- Keeps a drone's plug-on wing from sliding off its joiner tube. The tube and a pin carry all lift and twist; this part must not.
- Datum: the wing's root face, x positive into the wing.
- Root rib: metal, from x 0 to 6, with a slot of 14.15 × 5.15 mm for the part. There is free room behind it.
- Fuselage socket: 15 × 6 mm, on the same axis.
- An M4 screw comes down through the socket at x -10 and passes through the part.
- Load: wing and boom weigh about 4.4 kg with their motors; a 3 g knock sideways pulls outward with 130 N.
- Fitted and removed on every survey day, in the field.
- Two per aircraft, 200 a year.

The pull is only 130 N, but the screw goes in and out every day, so the hole should be metal. A flat outline laser-cut from 5 mm 6061 sheet, then tumbled, is enough.

The tongue is 14 mm wide and ends in a 7 mm radius round a 4.5 mm hole. On the M4 screw the load gives 130 / (4 × 5) = 6.5 MPa. In the 15 × 6 mm socket the tongue has 0.5 mm of room on every side, so it cannot take lift away from the tube and the pin.

Behind the rib the lug widens to a shoulder, 26 mm wide and 8 mm long. When the wing pulls outward, the rib pushes against this shoulder. The load then goes through metal, and the glue in the slot only keeps the lug from slipping back into the wing.

CAD program (CadQuery, mm):

```python
"""Lock lug. x runs from the middle of the aircraft, so the wing's root face lies at x = 140."""

import cadquery as cq

ROOT_X = 140
LOCK_X = 130
ROOT_RIB_T = 6
LUG_W = 14
LUG_T = 5
LUG_SHOULDER = (8, 26)
CLEAR = {2.2: 2.4, 2.9: 3.2, 3: 3.4, 4: 4.5, 5: 5.5}

shoulder = (
    cq.Workplane("XY", origin=(ROOT_X + ROOT_RIB_T, 0, 0))
    .box(*LUG_SHOULDER, LUG_T, centered=(False, True, True))
)
tongue = (
    cq.Workplane("XY", origin=(LOCK_X, 0, 0))
    .box(ROOT_X + ROOT_RIB_T - LOCK_X, LUG_W, LUG_T, centered=(False, True, True))
)
eye = cq.Workplane("XY", origin=(LOCK_X, 0, 0)).circle(LUG_W / 2).extrude(LUG_T / 2, both=True)
bore = cq.Workplane("XY", origin=(LOCK_X, 0, 0)).circle(CLEAR[4] / 2).extrude(LUG_T, both=True)

lug = shoulder.union(tongue).union(eye).cut(bore)

result = lug
```
